Two 6.2 kg gel batteries, each 181 mm long, 77 mm wide and 167 mm high, stand end to end on the floor of a mower's electrics bay, with a 9 mm gap between them and the bay's front wall 0.5 mm ahead of them. This part must hold both on slopes of 45° in any direction, and under engine vibration. Take the middle of the gap, at the batteries' top and on their centreline, as datum. Each battery has a terminal recess in both front corners, 24 mm deep from its front face, which must stay clear. Two fuse holders, each with two M4 fixings 64 mm apart along the row, mount on top, centred 53 and 137 mm to the left and 7 mm behind the centreline. Batteries are replaced every few years. We build 500 machines a year.

Both batteries can share one clamp if it pulls down through the gap between them. A 9 mm hole takes a single M8 bolt to the floor, so one nut frees both.

The clamp is 3 mm S235, laser cut, folded on three sides and zinc plated. Lips 15 mm deep hold the batteries at both ends and behind, with 0.3 mm of play. On a 45° slope the two push with 12.4 × 9.81 × sin 45° = 86 N, which the lips, the bay's front wall and the bolt's grip take. The front edge has no lip and stops 7.5 mm behind the terminal recesses, so the steel keeps away from the poles.

Four 4 mm holes take flush M4 studs for the fuse holders. Flush heads matter here, because the underside lies flat on the batteries.

The model, in build123d:

```python
"""Battery clamp. It lies on both batteries, with a lip behind them and one at each end.

The origin is the middle of the bolt hole at the batteries' top, 7 mm behind the brief's datum; x points left, y rearward and z up.
"""

import math
from build123d import *

BATTERY, BATTERY_XS, BATTERY_Y = (181, 77, 167), (210, 20), 419
CLAMP_T = 3
CLAMP_X = sum(BATTERY_XS) / 2
CLAMP_Y = 426
FUSE_XS = (252, 168)
FUSE_PITCH = 64
CUT = Mode.SUBTRACT


def outline(points, plane=Plane.XY):
    """A polygon through (u, v), or (u, v, radius) for a round corner."""
    with BuildSketch(plane) as sketch:
        Polygon(*[p[:2] for p in points], align=None)
        for u, v, radius in [p for p in points if len(p) > 2]:
            fillet(sketch.vertices().sort_by_distance((u, v, 0))[0], radius)
    return sketch.sketch


def bent(points, t, r, plane):
    """The section of a sheet: one face runs through points, the metal lies to its left, and r is the inside radius."""
    ways = [(Vector(b) - Vector(a)).normalized() for a, b in zip(points, points[1:])]
    face, back = [], []
    for k, p in enumerate(points):
        a, b = ways[max(k - 1, 0)], ways[min(k, len(ways) - 1)]
        q = Vector(p) + Vector(-a.Y - b.Y, a.X + b.X) * (t / (1 + a.dot(b)))
        radii = ((), ()) if a is b else ((r + t,), (r,)) if a.cross(b).Z > 0 else ((r,), (r + t,))
        face.append((*p, *radii[0]))
        back.append((q.X, q.Y, *radii[1]))
    return outline(face + back[::-1], plane)


def circles(d, places, plane=Plane.XY):
    with BuildSketch(plane) as sketch:
        with Locations(*places):
            Circle(d / 2)
    return sketch.sketch


def ring(pcd, count=4, start=45, at=(0, 0)):
    return [(at[0] + pcd / 2 * math.cos(a), at[1] + pcd / 2 * math.sin(a)) for a in (math.radians(start + k * 360 / count) for k in range(count))]


t, front, lip = CLAMP_T, -14, -15
x, rear = BATTERY_XS[0] - CLAMP_X + BATTERY[0] / 2 + 0.3, BATTERY_Y + BATTERY[1] / 2 + 0.3 - CLAMP_Y
with BuildPart() as part:
    extrude(bent([(-x, lip), (-x, 0), (x, 0), (x, lip)], t, t, Plane.XZ.offset(-front)), front - rear + t + 1)
    extrude(bent([(front, 0), (rear, 0), (rear, lip)], t, t, Plane.YZ), x - t - 1, both=True)
    extrude(circles(9, [(0, 0)]), t, mode=CUT)
    extrude(circles(4, [p for u in FUSE_XS for p in ring(FUSE_PITCH, 2, 0, (u - CLAMP_X, 0))]), t, mode=CUT)  # flush studs M4

result = part.part
```
